Needed: 400 a year, two for each aircraft. A drone's wing slides onto carbon tubes and must lock by itself when pushed home. This piece stands on the wing's root and is caught by a sprung pin in the fuselage.

All positions are along its axis, from the inboard face of the wing's root rib, inboard positive.
- The rib is 4 mm thick, with an 8.2 hole. Behind it a riveted M8 lock nut spans -4 to -13.
- The wing's skin ends at 4.4.
- Fuselage: an 8.2 mm hole from 5.9 to 34.9, with free room beyond.
- Catch pin: 4 mm across, square to the axis at 27.6; at rest its tip is 2 mm from the axis, and it can be pushed back 4.
- Pull: 70 N.
- The play must be adjustable with the wing off, using a spanner.
- Outdoor use, years of rigging.

The catch pin needs a ramp to lift it and a groove to drop into. The tip is a 5 mm long cone that starts 2 mm across, so it slips under the resting pin and pushes it back. The groove is 4.2 mm wide for the 4 mm pin and 3.8 across at its root. 70 N there makes 6 MPa of straight pull. The pin bears on one side only, about 3 mm off the axis, and that bending (210 N mm on 5.4 mm³) adds 39. The sum, 45 MPa, is about a fifth of 303's yield strength.

The M8 thread, 16 mm long, runs right through the lock nut. Turning the stud moves the groove by 1.25 mm a turn, until the wing sits tight, and the nut keeps it there. For that it has two flats, 6 across, from 7 to 15, which stand clear of the wing's skin.

The shank is 7.96 mm, free in the 8.2 hole. Everything but the flats is round, so it is turned; stainless 303 cuts cleanly and doesn't rust where the pin rubs.

The part in CadQuery (millimetres):

```python
"""Latch stud. z runs inboard from the wing's root rib. The cone lifts the plunger, which drops into the groove; the stud is turned in its anchor nut until the wing sits tight."""

import cadquery as cq

SIDES = (-1, 1)  # left, right
ROOT_Y = 106
ROOT_RIB_Y = ROOT_Y + 4.6
LATCH_Y = 83
PLUNGER_PIN = 4
STUD_D = 7.96
STUD_THREAD = (8, 16)
STUD_GROOVE = (3.8, PLUNGER_PIN + 0.2)
STUD_CONE = (2, 5)
STUD_FLATS = (6, 7, 15)  # across, from and to; they stand clear of the wing's root

STUD_CATCH = ROOT_RIB_Y - LATCH_Y + PLUNGER_PIN / 2 + 0.05  # the flank that bears on the plunger's pin
STUD_TIP = STUD_CATCH + 2 + STUD_CONE[1]

r, root, major, tail, near = STUD_D / 2, STUD_GROOVE[0] / 2, STUD_THREAD[0] / 2, -STUD_THREAD[1], STUD_CATCH - STUD_GROOVE[1]
stud = (
    cq.Workplane("XZ")
    .polyline([(0, tail), (major - 0.8, tail), (major, tail + 0.8), (major, 0), (r, 0), (r, near), (root, near), (root, STUD_CATCH),  # M8
               (r, STUD_CATCH), (r, STUD_TIP - STUD_CONE[1]), (STUD_CONE[0] / 2, STUD_TIP), (0, STUD_TIP)])
    .close()
    .revolve(360, (0, 0), (0, 1))
)

across, low, high = STUD_FLATS
flats = (
    cq.Workplane("XY", origin=(0, 0, low))
    .pushPoints([(a * (across + STUD_D) / 2, 0) for a in SIDES])
    .rect(STUD_D, 2 * STUD_D)
    .extrude(high - low)
)  # flats for a spanner

result = stud.cut(flats)
```
